This suction cup carries buns of up to 100 g under a bakery robot, on domed or flat tops, and has folds that give 15 mm in height and lean 25 degrees as the arm comes down. Its fitting is a nipple whose neck is 12 mm across and 5 mm long from the shoulder down, ending in a 14 mm head with a 20 degree nose; the cup goes on by hand, must seal there, and has to leave at least 10 mm clear for air. The supply is 0.2 bar below atmosphere, the goods are between -30 and +170 °C, the width at rest is limited to 45 mm, and the yearly need is 50,000.

The top opening has to be small enough to grip a 12 mm neck and still pass air through 10 mm. An 11 mm hole does both, with 9% of stretch for the seal. It goes through a top 1.8 mm thick, and the 20 mm chamber below leaves 3 mm all round the nipple's head.

The cup is compression moulded in green food silicone, 45 Shore A, for the heat and for softness. Four crests of 28 mm give 18 mm of stroke, once the lip lies flat. Their flanks are 1.0 mm thick, with hoops inside the roots and rims on the crests against collapse. The 15.2 mm throat holds 0.02 N/mm² × 181 mm² = 3.6 N, against a bun of 0.98 N.

The lip flares to 36.5 mm. On a flat top it could shut off its own underside, so ten ribs, 0.25 mm high and sinking to 0.1 mm, keep ways open for the vacuum. They stop 2.5 mm inside the edge, where the lip seals.

CAD program (CadQuery, mm):

```python
"""Cap cup."""

import cadquery as cq
from math import radians, sin, tan


class CAP:
    """The folds and the lip of one cup. Slopes are in degrees from the floor."""
    crest_d = 28  # over the rims
    rim_d = 1.5  # section of the rim on each crest
    pitch = 7  # from crest to crest
    flank = 36  # slope of the folds
    lowest = 10.7  # height of the lowest crest
    lip_d = 36.5
    lip_slope = 41
    lip_edge = 0.4  # height of the lip's edge
    throat_d = 15.2  # inside the hoops that back the roots of the folds
    stem = 1.2  # height of a straight band between the lip and the lowest fold


CRESTS = 4
WALL = 1.0  # of the flanks, which flex
ROOT_R = 0.6  # in the outer groove of a fold
CREST_R = 0.5  # in the inner groove of a fold
HOOP_H = 2.4  # a hoop inside each root keeps its fold round under vacuum, together with the rim
HOOP_R = 1
STRIP = 1.5  # inner groove over throat: the most that a hoop stretches as the cup is stripped off its core
BLEND_R = 0.5  # from a rim or hoop into its flanks
EDGE_R = 0.3  # edges of the necks
SOLE = 0.3  # width of the flat ring that a lip ends in
CAP_HEIGHT = 41.5
CAP_D = 23.5
CAP_LENGTH = 6  # the thick part, from the top
CAP_BEVEL = 2
CAP_BEVEL_R = 1.5
CAP_FOOT_D = 25  # where its thin skirt meets the top crest
CAP_TOP_T = 1.8
CAP_HOLE_D = 11
CAP_BORE_D = 20  # room for the nipple's head
RIBS = 10
RIB_W = 2  # at the throat
RIB_H = 0.25  # at the throat
RIB_TIP_H = 0.1  # they sink toward the edge, so that a flattened lip still rests on its smooth band
SEAL_BAND = 2.5  # smooth lip outside the ribs


def slope(degrees):
    return tan(radians(degrees))


def crests(b):
    """Heights of the crests, from the lip up."""
    return [b.lowest + k * b.pitch for k in range(CRESTS)]


def roots(b):
    """(radius, height) where the outer faces meet under each crest: first lip and flank, then two flanks."""
    lip, flank = slope(b.lip_slope), slope(b.flank)
    lip_root = (b.lip_edge - b.lowest + lip * b.lip_d / 2 + flank * b.crest_d / 2) / (lip + flank)
    fold_root = (b.crest_d - b.pitch / flank) / 2
    return [(lip_root, b.lip_edge + lip * (b.lip_d / 2 - lip_root))] + [(fold_root, z - b.pitch / 2) for z in crests(b)[1:]]


def radial_wall(b):
    """A flank's wall, measured along the radius."""
    return WALL / sin(radians(b.flank))


def apex_r(b):
    """Radius at which the inner faces would meet behind a crest."""
    return b.crest_d / 2 - radial_wall(b)


def groove_r(b):
    """Radius of the floor of the inner groove behind a crest."""
    return STRIP * b.throat_d / 2


def groove(b, crest):
    """The lower and the upper corner of that floor."""
    half = (apex_r(b) - groove_r(b)) * slope(b.flank)
    return [(groove_r(b), crest - half, CREST_R), (groove_r(b), crest + half, CREST_R)]


def hoop(b, r, z):
    """The corners of the hoop inside the root at (r, z), from below. All hoops of a cup reach equally far in from their roots."""
    throat_r = b.throat_d / 2 + r - roots(b)[-1][0]
    foot_r = r - radial_wall(b) + HOOP_H / 2 / slope(b.flank)
    low, high = z - HOOP_H / 2, z + HOOP_H / 2
    return [(foot_r, low, BLEND_R), (throat_r, low, HOOP_R), (throat_r, high, HOOP_R), (foot_r, high, BLEND_R)]


def above_top_crest(b, d):
    """Height at which the top fold has narrowed to the diameter d."""
    return crests(b)[-1] + (b.crest_d - d) / 2 * slope(b.flank)


def underside(b, r):
    """Height of the lip's underside at radius r. The lip thins from its root to its edge."""
    sole_r, (foot_r, foot_z, _) = b.lip_d / 2 - SOLE, hoop(b, *roots(b)[0])[0]
    return foot_z * (sole_r - r) / (sole_r - foot_r)


def half_section(corners):
    """The face between the axis and a run of corners (radius, height, rounding), from the floor up."""
    corners = [(0, 0, 0), *corners, (0, corners[-1][1], 0)]
    points = [cq.Vector(r, z) for r, z, _ in corners]
    outline = cq.Workplane("XY").moveTo(0, 0)
    for k in range(1, len(corners)):
        point, rounding = points[k], corners[k][2]
        if not rounding:
            outline = outline.lineTo(point.x, point.y)
            continue
        back = (points[k - 1] - point).normalized()
        ahead = (points[k + 1] - point).normalized()
        half = back.getAngle(ahead) / 2
        start, end = (point + way * (rounding / tan(half)) for way in (back, ahead))
        middle = point + (back + ahead).normalized() * (rounding / sin(half) - rounding)
        outline = outline.lineTo(start.x, start.y).threePointArc((middle.x, middle.y), (end.x, end.y))
    return cq.Sketch().face(outline.close().val())


def skin(b, neck):
    """The solid outside of a cup: lip, folds and the corners of its neck, with a rim blended on to each crest."""
    corners = [(b.lip_d / 2, 0, 0), (b.lip_d / 2, b.lip_edge, 0)]
    for (r, z), crest in zip(roots(b), crests(b)):
        corners += [(r, z, ROOT_R), (b.crest_d / 2, crest, EDGE_R)]
    if b.stem:
        r, z = roots(b)[0]
        out = b.stem / (slope(b.lip_slope) + slope(b.flank))
        corners[2:3] = [(r + out, z - out * slope(b.lip_slope), BLEND_R), (r + out, z + out * slope(b.flank), BLEND_R)]
    rim_r = (b.crest_d - b.rim_d) / 2
    # The rims meet the flanks close to the radius of their centres
    joints = cq.selectors.BoxSelector(
        (rim_r - BLEND_R, crests(b)[0] - b.rim_d, -1), (rim_r + BLEND_R, crests(b)[-1] + b.rim_d, 1)
    )
    section = (
        half_section(corners + neck)
        .push([(rim_r, z) for z in crests(b)])
        .circle(b.rim_d / 2)
        .reset()
        .clean()
        .vertices(joints)
        .fillet(BLEND_R)
        .reset()
    )
    return cq.Workplane("XZ").placeSketch(section).revolve(360, (0, 0, 0), (0, 1, 0))


def rib(b):
    """A rod with round ends, sunk aslant into the underside of a lip. What stands out of the lip is a rib."""
    rod_r = (RIB_W**2 / 4 + RIB_H**2) / (2 * RIB_H)
    root_r, root_z = roots(b)[0]
    inner, outer = (cq.Vector(0, -r, underside(b, r)) for r in (root_r + RIB_W / 2, b.lip_d / 2 - SEAL_BAND - RIB_W / 4))
    into = (outer - inner).normalized().cross(cq.Vector(1, 0, 0))
    inner, outer = inner + into * (rod_r - RIB_H), outer + into * (rod_r - RIB_TIP_H)
    middle, along = (inner + outer) * 0.5, (outer - inner).normalized()
    half, bend = (outer - inner).Length / 2, rod_r * sin(radians(45))
    rod = (
        cq.Workplane(cq.Plane(origin=middle, xDir=along, normal=(1, 0, 0)))
        .moveTo(-half - rod_r, 0)
        .threePointArc((-half - bend, -bend), (-half, -rod_r))
        .lineTo(half, -rod_r)
        .threePointArc((half + bend, -bend), (half + rod_r, 0))
        .close()
        .revolve(360, (0, 0, 0), (1, 0, 0))
    )
    above = cq.Workplane("XY", origin=(0, 0, root_z)).box(2 * b.lip_d, 2 * b.lip_d, b.lip_d, centered=(True, True, False))
    return rod.cut(above)


def air_way(b, neck, ribs=0):
    """The passage from the lip to the top opening; neck gives its corners from the top crest up."""
    # The inside follows the flanks at an even wall, with a hoop at each root and a shallow groove behind each crest
    corners = [(b.lip_d / 2 - SOLE, 0, 0)]
    for root, crest in zip(roots(b), crests(b)):
        corners += hoop(b, *root) + groove(b, crest)
    room = cq.Workplane("XZ").placeSketch(half_section(corners[:-1] + neck)).revolve(360, (0, 0, 0), (0, 1, 0))
    if ribs:
        rod = rib(b)
        for k in range(ribs):
            room = room.cut(rod.rotate((0, 0, 0), (0, 0, 1), k * 360 / ribs))
    return room


def mouth(cup):
    """The edge of a cup's top opening: rounded, it leads the fitting in."""
    return cup.faces(">Z").edges("%CIRCLE").edges(cq.selectors.RadiusNthSelector(0))


top, ceiling, skirt = CAP_HEIGHT, CAP_HEIGHT - CAP_TOP_T, CAP_HEIGHT - CAP_LENGTH
outside = [
    (CAP_FOOT_D / 2, above_top_crest(CAP, CAP_FOOT_D), EDGE_R),
    (CAP_D / 2, skirt, CAP_BEVEL_R),
    (CAP_D / 2, top - CAP_BEVEL, CAP_BEVEL_R),
    (CAP_D / 2 - CAP_BEVEL, top, CAP_BEVEL_R),
]
inside = [
    groove(CAP, crests(CAP)[-1])[1],
    (CAP_D / 2 - WALL, skirt - WALL, CREST_R),
    (CAP_BORE_D / 2, skirt, CREST_R),
    (CAP_BORE_D / 2, ceiling, CREST_R),
    (CAP_HOLE_D / 2, ceiling, EDGE_R),
    (CAP_HOLE_D / 2, top, 0),
]
cup = skin(CAP, outside).cut(air_way(CAP, inside, RIBS))

result = mouth(cup).fillet(EDGE_R)
```
